- Covers the infrared sensors behind a robot vacuum's front bumper. They must see through it; people should not see in.
- Datum: the robot's vertical centre axis and the floor.
- It lies in a recess 1.3 mm deep round the bumper's front. The recess floor has a radius of 166.1 mm at height 40 and 165.4 mm at height 66, its lower and upper edges.
- The recess ends 12 mm ahead of the axis at the lower edge. Both ends lean forward by 4 degrees going up, with a 5 mm radius in the upper corners.
- Sensor openings: 2 to 15 mm to each side of the middle, 50 to 59 high; and 138 to 149 mm to each side, 48 to 58 high.
- Blows of 0.12 J from furniture edges; household dust.
- 60,000 a year.

One band covers all four openings, so no separate lenses have to be aligned. Smoked polycarbonate, in a grade that passes near infrared, hides the openings and withstands knocks better than acrylic would.

The band is 1.5 mm thick and stands 0.2 mm proud of the bumper's skin. At the recess's floor its edges leave 0.2 mm all round, widening to about 0.8 mm in the upper corners. The back follows the recess floor exactly, so it can be bonded all round the openings and needs no clips in view of the sensors.

It is injection moulded and drawn upright: the recess's lean of 1.5 degrees serves as draft. From a single gate in the middle the melt would have to run 250 mm to each end, 167 times the wall, where polycarbonate manages about 100 to 150. So three edge gates feed the lower edge: one in the middle and one 50 degrees to each side of it. The longest run is then about 105 mm, 70 times the wall, and the weld lines fall about 70 mm to each side of the middle, clear of the openings. The gates are cut flush, as the recess leaves only 0.2 mm there. Because the ends stop ahead of the axis, the arc is less than a half circle and slides on from the front without being spread.

The model, in FreeCAD:

```python
"""Bumper window."""

import math
import FreeCAD as App
import Part
from FreeCAD import Vector

SHUT_OFF = 4  # degrees, of edges along which the mould's halves shut on each other
BODY_R, SHOULDER_R = 167, 165.6
BAND_Z = 21
SHOULDER_Z = 75
BUMPER_R = 167.9
SKIN_LEAN = (BODY_R - SHOULDER_R) / (SHOULDER_Z - BAND_Z)
WINDOW_X, WINDOW_Z, WINDOW_TOP, WINDOW_T, WINDOW_SINK = 12, 40, 66, 1.5, 1.3


def outline(points, y=0):
    """A polygon in X and Z."""
    corners = [Vector(x, y, z) for x, z in points]
    return Part.Face(Part.makePolygon(corners + corners[:1]))


def across(points, y0, y1):
    """An outline in X and Z, drawn out along Y."""
    return outline(points, y0).extrude(Vector(0, y1 - y0, 0))


def turned(profile, seam=0):
    """A profile of radii and heights, revolved about an upright axis."""
    face = outline(profile).rotated(Vector(0, 0, 0), Vector(0, 0, 1), seam)
    return face.revolve(Vector(0, 0, 0), Vector(0, 0, 1), 360)


def bumper_r(z):
    return BUMPER_R - SKIN_LEAN * (z - BAND_Z)


def window_side(gap=0):
    top = WINDOW_TOP + 0.6 - gap * 4
    end = lambda z: WINDOW_X + gap + (z - WINDOW_Z) * math.tan(math.radians(SHUT_OFF))  # its ends lean where the mould shuts
    side = across([(end(30), 30), (230, 30), (230, top), (end(top), top)], -172, 172)
    corner = Vector(end(top), 0, top)
    return side.makeFillet(5, [e for e in side.Edges if e.CenterOfMass.distanceToPoint(corner) < 0.01])


low, high = WINDOW_Z + 0.2, WINDOW_TOP - 0.2
r0, r1 = (bumper_r(z) - WINDOW_SINK for z in (low, high))
window = turned([(r0, low), (r0 + WINDOW_T, low), (r1 + WINDOW_T, high + 1), (r1 - SKIN_LEAN, high + 1)], seam=180)
window = window.common(window_side(0.2)).removeSplitter()

result = window
Part.show(result)
```
